Between a patient's forearm and the hard rear cuff of an arm-worn device we need a soft pad. The cuff's inner face follows the scanned arm at a distance of 2 mm and reaches from 127 to 195 mm behind the wrist centre along its top, and to 189 mm at the level of that centre. The arm there is about 79 mm wide and 88 mm high, and the cuff lies on its upper side. A strap passes through slots in both flanks of the cuff, 15 to 18 mm below the level of the wrist centre, and must not rub on the pad. The pad is glued in, carries the device's weight and the strap's pull, and is worn on the skin for an hour at a time. A model of each patient's limb is available. Quantity: 20 a year, no two alike.

The gap is 2 mm, so the pad is orthopaedic felt of 2 mm. It is soft on the skin and can be steamed and stretched over the limb's model. It then takes the arm's double curve without folds, which a flat-cut piece would have.

It is trimmed to 52 mm along the arm and 60 mm across, centred 157 mm behind the wrist. Along the arm it stays inside the cuff's edges, 4 mm at the front and at least 9 mm at the rear, so no felt hangs out to catch and peel. Across, it covers the top of the arm, where the weight rests, and ends above the level of the wrist centre. The strap's slots lie 15 mm lower, so the strap never touches it.

The model, in CadQuery:

```python
"""Cuff liner. The origin lies 157 mm behind the wrist centre and 5 mm towards the thumb's side, at that centre's level; x points to the hand, z up."""

import math
import cadquery as cq

FOREARM_ROWS = [(-206, -45, 35, -64, 38, 2.5), (-168, -45, 34, -56, 32, 2.3), (-130, -42, 32, -48, 26, 2.2), (-92, -39, 31, -40, 27, 2.2),
                (-58, -36, 30, -32, 26, 2.2), (-28, -33, 30, -26, 24, 2.2), (0, -30, 30, -22, 22, 2)]
LINER = 2  # orthopaedic felt between skin and shell
FAR = 120  # beyond any piece


def section(x, y0, y1, z0, z1, n, grow):
    """One section of the limb, grown by an offset."""
    y, z, half, edges = (y0 + y1) / 2, (z0 + z1) / 2, (y1 - y0) / 2 + grow, []
    turns = [k * math.pi / 10 for k in range(11)]
    full = [(abs(math.cos(t)) ** n + abs(math.sin(t)) ** n) ** (-1 / n) for t in turns]
    for high in ((z1 - z0) / 2 + grow, -(z1 - z0) / 2 - grow):
        points = [cq.Vector(x, y + half * r * math.cos(t), z + high * r * math.sin(t)) for t, r in zip(turns, full)]
        tangents = [cq.Vector(0, 0, high), cq.Vector(0, 0, -high)]
        edges.append(cq.Edge.makeSpline(points, tangents=tangents, parameters=turns, scale=False))
    return cq.Wire.assembleEdges(edges)


def arm_skin(grow=0):
    loft = cq.Solid.makeLoft([section(*row, grow) for row in FOREARM_ROWS])
    return cq.Workplane(obj=loft).translate((157, 5, 0))


length, width = 52, 60

result = (
    arm_skin(LINER)
    .intersect(cq.Workplane("XY").box(length, width, FAR, centered=(True, True, False)))
    .cut(arm_skin())
)
```
